- The drum on which 65 m of 3 mm power line is wound, between two flat flanges.
- Datum: the spool's axis and mid-plane. The flanges' inner faces lie 9 mm to each side.
- Six M5 tie bolts pass from flange to flange on a radius of 54.3 mm, inside the drum. Nothing else centres it.
- The line's inner end carries a plug of 9.5 mm diameter, which must pass from the winding to a socket on the shaft. A snap-in bush protects the line there.
- Load: about 120 turns, wound at 12 N on average and 18 N at most.
- The spool turns at up to 400 rpm and must still take in 2 m/s on the last layer.
- Dry, but warm from the line. 120 a year.

The tie bolts settle the bore: their outer edges reach radius 56.8 mm, so a bore of 114 mm sits on them with 0.2 mm to spare and needs no spigot. With a 3 mm wall the outside is 120 mm, which takes in 2.5 m/s at 400 rpm.

The winding squeezes the drum like a hoop. If no layer relaxed, 120 turns at 18 N would add up to 2,160 N. The weak place is the 12 mm port for the plug, which leaves 6 × 3 mm of wall: 2,160 / 18 = 120 MPa, about half the yield of 6061-T6.

That makes the part a slice of standard tube, sawn 18 mm long, with one drilled hole. The bolts leave only 0.4 mm on the bore's diameter, though, and extruded tube of this size may be about 0.6 mm under on its outside alone. So the tube is measured before it is sawn, and slices with a bore under 113.6 mm are bored out to 114 mm. If that leaves 2.7 mm of wall, the port sees 2,160 / (6 × 2.7) = 133 MPa, still about half the yield. The port leaves room for a bush with a 10 mm bore, through which the plug still passes. Tumbling takes off the burrs that could cut the line.

The model, in CadQuery:

```python
"""Spool core."""

import cadquery as cq

SPOOL_WIDTH = 18
CORE_D = 120
CORE_WALL = 3
CORE_PORT = 12

port = (
    cq.Workplane("XZ", origin=(0, -CORE_D / 2, 0))
    .circle(CORE_PORT / 2)
    .extrude(-2 * CORE_WALL)
)

result = (
    cq.Workplane("XY", origin=(0, 0, -SPOOL_WIDTH / 2))
    .circle(CORE_D / 2)
    .circle(CORE_D / 2 - CORE_WALL)
    .extrude(SPOOL_WIDTH)
    .cut(port)
)
```
